This is one of the two outer arms of a single-stage scissor lift; cross tubes join them into a frame. Coordinates are from the centre pivot, u along the arm and v across it.

- Centre: a 58 mm bush, 25 long, that passes 61 kN from a lift cylinder.
- Upper end: a 39 mm bush at (645, 112), carrying up to 5 kN. The table's underside is 44 mm above it.
- Lower end: a roller axle with a 25 mm seat at (-645, -112), 6 kN with the lift down and 8.5 kN with it up. The floor is 44 mm below it.
- Welded to the inner face: a 100 mm square tube at (-637, -78), on which the cylinders push, and a 60 mm round tube at (530, 45).
- The arm works from 2 to 40 degrees above level, and when lowered must lie between floor and table.
- The welded frame is too large to bore.

The year's need is 90.

Both end pivots lie 112 mm off the arm's line, so the plate runs straight through the middle and sweeps to them at its ends. That keeps a deep section above the floor when the lift is down.

At the centre bore, with the arm nearly level, 5 kN from the upper end acts at 641 mm: 3.2 kN m. A plate 160 x 25 mm less the 58 bore has a modulus of 101,600 mm³, so it bends with 32 MPa. The cylinder's 61 kN over the remaining 2,550 mm² adds 24. The neck beside the square tube works harder, at roughly 80 MPa by estimate. S355 carries that easily, and 25 mm also gives the bushes their full length.

The lower end is widened round the square tube, so that its weld has plate on all sides. The outline is laser-cut. The bores are machined in the loose arm, and mandrels in them hold the frame true for welding; the axle seat is reamed last, with a short-lead bottoming reamer, as the square tube's lower wall then stands behind part of the bore. Two 6 mm holes take clamping screws for the milling, and one vents the round tube.

The model, in CadQuery:

```python
"""Outer arm."""

import math
import cadquery as cq

ARM_W, ARM_T, ARM_END_R, ARM_SWEEP_R = 160, 25, 35, 280
ARM_HEEL_U, ARM_NECK_U, ARM_NECK_R = 450, 505, 150
PIN_U = 645
PIN_V = 112
BUSH_D = 39
LEAD_IN = 0.8
CENTRE_BUSH_D = 58
BASE_EYE = (-545, -95)
TUBE = 100
TUBE_R = 20
TUBE_FROM_EYE = (92, 17)
TIE_AT = (530, 45)
ARM_VENTS = [TIE_AT, (-TIE_AT[0], -TIE_AT[1])]  # both take the mill's clamping screws; the first also vents the round tube
FOOT_TUBE_AT = (BASE_EYE[0] - TUBE_FROM_EYE[0], BASE_EYE[1] + TUBE_FROM_EYE[1])
VENT = 6
AXLE_SEAT = 25  # reamed in the welded frame
OUTER_ARM_BORES = [((PIN_U, PIN_V), BUSH_D), ((0, 0), CENTRE_BUSH_D), ((-PIN_U, -PIN_V), AXLE_SEAT)]


def on_circle(x, y, radius, angle):
    """The point of a circle at an angle."""
    a = math.radians(angle)
    return x + radius * math.cos(a), y + radius * math.sin(a)


def band_round(circles):
    """The outline of a band laid round circles (x, y, radius) that are listed anticlockwise."""
    normals = []
    for (x0, y0, r0), (x1, y1, r1) in zip(circles, circles[1:] + circles[:1]):
        normals.append(math.degrees(math.atan2(y1 - y0, x1 - x0) - math.acos((r0 - r1) / math.hypot(x1 - x0, y1 - y0))))
    outline = cq.Workplane("XY").moveTo(*on_circle(*circles[0], normals[-1]))
    for k, circle in enumerate(circles):
        start, sweep = normals[k - 1], (normals[k] - normals[k - 1]) % 360
        if k > 0:
            outline = outline.lineTo(*on_circle(*circle, start))
        outline = outline.threePointArc(on_circle(*circle, start + sweep / 2), on_circle(*circle, start + sweep))
    return outline.close()


def arm_blank():
    """A straight middle whose ends sweep up and down to the pins, so that the scissor folds flat."""

    def touch(u, v, hand):
        reach = math.hypot(u - PIN_U, v - PIN_V)
        angle = math.atan2(v - PIN_V, u - PIN_U) + hand * math.acos(ARM_END_R / reach)
        return on_circle(PIN_U, PIN_V, ARM_END_R, math.degrees(angle))

    heel, neck = (ARM_HEEL_U, -ARM_W / 2), (ARM_NECK_U, ARM_W / 2)
    low, tip, high = touch(*heel, 1), (PIN_U + ARM_END_R, PIN_V), touch(*neck, -1)

    def opposite(point):
        return -point[0], -point[1]

    return (
        cq.Workplane("XY")
        .moveTo(*heel)
        .lineTo(*low)
        .threePointArc(tip, high)
        .lineTo(*neck)
        .lineTo(*opposite(heel))
        .lineTo(*opposite(low))
        .threePointArc(opposite(tip), opposite(high))
        .lineTo(*opposite(neck))
        .close()
        .extrude(ARM_T)
        .edges("|Z")
        .filter(lambda e: abs(abs(e.Center().x) - ARM_HEEL_U) < 0.01)
        .fillet(ARM_SWEEP_R)
        .edges("|Z")
        .filter(lambda e: abs(abs(e.Center().x) - ARM_NECK_U) < 0.01)
        .fillet(ARM_NECK_R)
    )


# takes the foot tube's end
u, v = FOOT_TUBE_AT
e, r = TUBE / 2 - TUBE_R, TUBE_R + 7
foot = band_round(
    [(u - e, v + e, r), (u - e, v - e, r), (-PIN_U, -PIN_V, ARM_END_R + 1), (u + e, v - e, r + 2), (-ARM_HEEL_U, -20, 50)]
).extrude(ARM_T)

arm = arm_blank().union(foot)

# fitting bores, with a lead-in at each mouth
for point, diameter in OUTER_ARM_BORES:
    arm = arm.faces(">Z").workplane(origin=(0, 0, ARM_T)).pushPoints([point]).hole(diameter)
arm = arm.edges("%CIRCLE").filter(lambda edge: edge.IsClosed()).chamfer(LEAD_IN)

arm = arm.faces(">Z").workplane(origin=(0, 0, ARM_T)).pushPoints(ARM_VENTS).hole(VENT)

result = arm
```
